Design the cushion that ends the straightening of a prosthetic knee.

- Datum: the knee axis. With the knee straight, the moving bracket's flat underside is 16 mm below the axis and just touches the cushion.
- The cushion is centred 21.5 mm ahead of the axis, in a pocket in a fixed metal bar.
- After 4 degrees more, bracket and bar meet metal to metal and take all further load.
- Within those 4 degrees it should absorb at least 2 J, with no more than 100 N m at the end.
- Room: the pocket is 19 mm fore and aft and 40 mm across. Its floor is 24 mm below the axis, so 8 mm below the bracket's underside when the knee is straight. The cushion is glued to this floor.
- It meets the bracket at every step, in sweat and traces of oil.
- Five a year.

Four degrees at 21.5 mm is only 1.5 mm of squeeze, so the cushion must be hard and broad. I cut it from hard NBR sheet, which resists oil and needs no mould.

The block is 15 × 36 × 8 mm. At 8 mm thick the squeeze is 19 percent. With an assumed compression modulus of 35 MPa, 531 mm² gives about 3.5 to 3.7 kN, or roughly 80 N m. The energy is half of 80 N m × 0.07 rad, about 2.8 J. The modulus depends on the sheet, so this needs a test.

The footprint leaves 2 mm or more to the room's limits all round, because rubber changes shape rather than volume. The corners have a 3.2 mm radius, to match a pocket that a cutter can make.

CAD program (CadQuery, mm):

```python
"""Bumper. Takes about 80 N m and 2.8 J before it is home.

Origin in the middle of its bottom face, 21.5 ahead of the knee axis and 24 below it; x backward, y across, z up.
"""

import cadquery as cq

BUMPER_SIZE = (15, 36, 8)
BUMPER_R = 3.2

result = (
    cq.Workplane("XY")
    .box(*BUMPER_SIZE, centered=(True, True, False))
    .edges("|Z")
    .fillet(BUMPER_R)
)
```
